Needed: 1,200 a year of a cover that closes the controller's housing under a drone motor and keeps the ground and doorways off the motor's outboard side, which points down when the arm is folded. With the housing's underside as z = 0 and x outboard from the rotor's axis, the housing is 70 mm across and has M3 threads at 31 mm radius (0, 120 and 240 degrees), a lamp lens with a 14.9 mm neck sits in the cover at x = -23, the motor's 69 mm bell spins between z = 32 and 59, and between 40 and 55 mm radius the propeller sweeps above z = 63. Knocks are light and the air must still reach the motor, in sun and showers.

Lid and cage can be one piece if it comes from a mould, and 1,200 a year pays for one. Glass-filled nylon is tough enough for knocks and needs no paint.

The lid is 2.5 mm thick, with three screw holes and a 15 mm hole for the lens. On the outboard side it widens to carry four bars at 26 and 54 degrees either side of the arm. A rail 4 mm high joins their tops at z = 57, which leaves at least 6 mm below the propeller. The openings between the bars let air through.

The cage's inside starts at 43.5 mm radius, 9 mm clear of the bell, and leans outward by 3 degrees. That lean is also the draft: the mould's two halves meet on a cone in the gaps between the bars and part straight along the motor's axis, so no slides are needed.

The model, in CadQuery:

```python
"""Motor guard. The can's lid and the cage round the motor's outer side; z = 0 lies on the can."""

from math import cos, radians, sin, tan
import cadquery as cq

CLEAR = {3: 3.4, 4: 4.5}
CAN_D = 70
CAN_Z0 = -18
LID_SCREW_R = 31
LID_SCREW_ANGLES = (0, 120, 240)
LID_T, CAGE_R, CAGE_WALL, CAGE_TOP, CAGE_RAIL, CAGE_LEAN = 2.5, 43.5, 4.4, 39, 4, 3
CAGE_BARS, BAR_W = (-54, -26, 26, 54), (4.4, 5.6)
LAMP_X = -23
LAMP_HOLE = 15


def polar(r, angle):
    return r * cos(radians(angle)), r * sin(radians(angle))


def ring_of(r, angles):
    return [polar(r, a) for a in angles]


LID_SCREWS = ring_of(LID_SCREW_R, LID_SCREW_ANGLES)


def turned(profile):
    """A solid of revolution from (radius, height) corners."""
    return cq.Workplane("XZ").polyline(profile).close().revolve(360, (0, 0, 0), (0, 1, 0))


CAGE_H = CAGE_TOP - CAN_Z0


def radius(z):
    return CAGE_R + z * tan(radians(CAGE_LEAN))


def wall(z0):
    return turned([(radius(z0), z0), (radius(z0) + CAGE_WALL, z0), (radius(CAGE_H) + CAGE_WALL, CAGE_H), (radius(CAGE_H), CAGE_H)])


upright = (
    cq.Workplane("YZ")
    .workplane(offset=CAGE_R - 5)
    .polyline([(-BAR_W[0] / 2, -LID_T), (BAR_W[0] / 2, -LID_T), (BAR_W[1] / 2, CAGE_H), (-BAR_W[1] / 2, CAGE_H)])
    .close()
    .extrude(20)
)
cage = wall(0).union(
    turned([(CAGE_R - 3, -LID_T), (radius(-LID_T) + CAGE_WALL, -LID_T), (CAGE_R + CAGE_WALL, 0), (CAGE_R - 3, 0)])
)

spread = CAGE_BARS[-1]
fan = cq.Workplane("XY").polyline([(0, 0), *ring_of(2 * CAGE_R, (-spread, 0, spread))]).close().extrude(CAGE_H)
rail = wall(CAGE_H - CAGE_RAIL).intersect(fan)

flange = (
    cq.Workplane("XY")
    .polyline([
        *ring_of(CAN_D / 2, (100, -100)),
        *ring_of(CAGE_R + 1, (-spread - 3,)),
        (2 * CAGE_R, -CAGE_R),
        (2 * CAGE_R, CAGE_R),
        *ring_of(CAGE_R + 1, (spread + 3,)),
    ])
    .close()
    .extrude(-LID_T)
)
part = (
    cq.Workplane("XY")
    .circle(CAGE_R)
    .extrude(-LID_T)
    .intersect(flange)
    .union(cq.Workplane("XY").circle(CAN_D / 2).extrude(-LID_T))
    .pushPoints(LID_SCREWS)
    .hole(CLEAR[3])
    .pushPoints([(LAMP_X, 0)])
    .hole(LAMP_HOLE)
)
for angle in CAGE_BARS:
    part = part.union(upright.rotate((0, 0, 0), (0, 0, 1), angle).intersect(cage), clean=False)

result = part.union(rail, clean=False)
```
